Background: a toy vehicle's wheel has a sheet disc with slots at its rim, where tabs are bent away. A cover is wanted that closes these slots from outside and goes on with the screws that already hold the disc.

Requirements, measured from the wheel's axis and the disc's outer face:
- The disc has a radius of 22.7 mm. Its nine slots, evenly spaced, reach in to radius 19.
- Its middle is sunk by 2.5 mm: 30 mm across at the floor, opening at 45° to 35 mm.
- A centring spigot of 8 mm stands 0.9 mm above that floor.
- Three socket screws sit on a 20.5 mm circle. Thread 2.5 mm, heads 4.5 mm across and 2.5 high. The heads must not stand out beyond the cover.
- Rollers turn outside radius 28.
- The wheel is handled, scuffed and sometimes wet.
- 120,000 a year.

The cover carries only the clamping of three screws, so thin sheet will do. At 120,000 a year a press tool pays. I choose 0.8 mm 5052 aluminium, dished, pierced, blanked, tumbled and then anodised against wet hands. Blanking leaves the rim and the notches' corners sharp, and fingers meet them. The covers are therefore tumbled before they are anodised, until every edge is rounded by about 0.2 mm.

The cover follows the disc. Its own dish is 2.5 mm deep and 29 mm across at the floor's underside, 1 mm less than the disc's, so it seats on the floor and not on the slope. The screw heads then start 1.7 mm below the disc's face and end 0.8 mm above it, level with the cover's outer face.

The slope of the dish needs more than 0.8 mm along the axis. That would be only 0.8 × cos 45° = 0.57 mm across the sheet, and a tool cut to that would pinch the sheet by 0.23 mm. The slope's visible face therefore lies 0.33 mm further inward in radius, 28.3 mm across at the floor, which gives the slope the sheet's full 0.8 mm. The screw heads, which reach out to radius 12.5, still clear it.

The outside diameter is 45.4 mm, the same as the disc, which closes the slots almost to the rim. Nine shallow notches of 0.8 mm mark the edge. The centre hole is 8.2 mm for the spigot, and the screw holes are 2.9 mm.

CAD program (CadQuery, mm):

```python
"""Hub cover. z points outward from the cover's outer face, which lies 0.8 mm outside the disc's. Edges are drawn sharp; tumbling rounds them by about 0.2 mm."""

import math
import cadquery as cq

ROLLERS = 9
DISC_RADIUS = 22.7
DISC_THICK = 1.5
DISH_DEPTH = 2.5
COVER_DISH = 29  # across the floor's underside
COVER_THICK = 0.8
HUB_SPIGOT = 8
HUB_SCREW_CIRCLE = 10.25
COVER_NOTCH = 0.8


def polar(radius, angle):
    return (radius * math.cos(math.radians(angle)), radius * math.sin(math.radians(angle)))


def circle_of(count, radius, start=0):
    return [polar(radius, start + k * 360 / count) for k in range(count)]


def spin(profile):
    """Revolves a profile of (radius, height) about the z axis."""
    return cq.Workplane("XZ").polyline(profile).close().revolve(360, (0, 0), (0, 1))


HUB_SCREWS = circle_of(3, HUB_SCREW_CIRCLE)
HUB_SEAT = -DISH_DEPTH - DISC_THICK


def dished(outline, thick, dish):
    """A plate under z = 0 with a sunk middle and the hub's holes."""
    inner = dish / 2 - thick * (math.sqrt(2) - 1)  # keeps the 45 degree slope as thick as the sheet
    holes = (
        cq.Workplane("XY")
        .circle((HUB_SPIGOT + 0.2) / 2)
        .pushPoints(HUB_SCREWS)
        .circle(2.9 / 2)
        .extrude(HUB_SEAT)
    )
    return (
        outline.extrude(-thick)
        .union(spin([(0, -thick), (0, -DISH_DEPTH - thick), (dish / 2, -DISH_DEPTH - thick), (dish / 2 + DISH_DEPTH, -thick)]))
        .cut(spin([(0, 0), (0, -DISH_DEPTH), (inner, -DISH_DEPTH), (inner + DISH_DEPTH, 0)]))
        .cut(holes)
    )


def cover_outline():
    step = 360 / ROLLERS
    root = DISC_RADIUS - COVER_NOTCH
    outline = cq.Workplane("XY").moveTo(*polar(root, -11))
    for k in range(ROLLERS):
        angle = k * step
        outline = (
            outline.threePointArc(polar(root, angle), polar(root, angle + 11))
            .lineTo(*polar(DISC_RADIUS, angle + 11))
            .threePointArc(polar(DISC_RADIUS, angle + step / 2), polar(DISC_RADIUS, angle + step - 11))
        )
        if k < ROLLERS - 1:
            outline = outline.lineTo(*polar(root, angle + step - 11))
    return outline.close()


result = dished(cover_outline(), COVER_THICK, COVER_DISH)
```
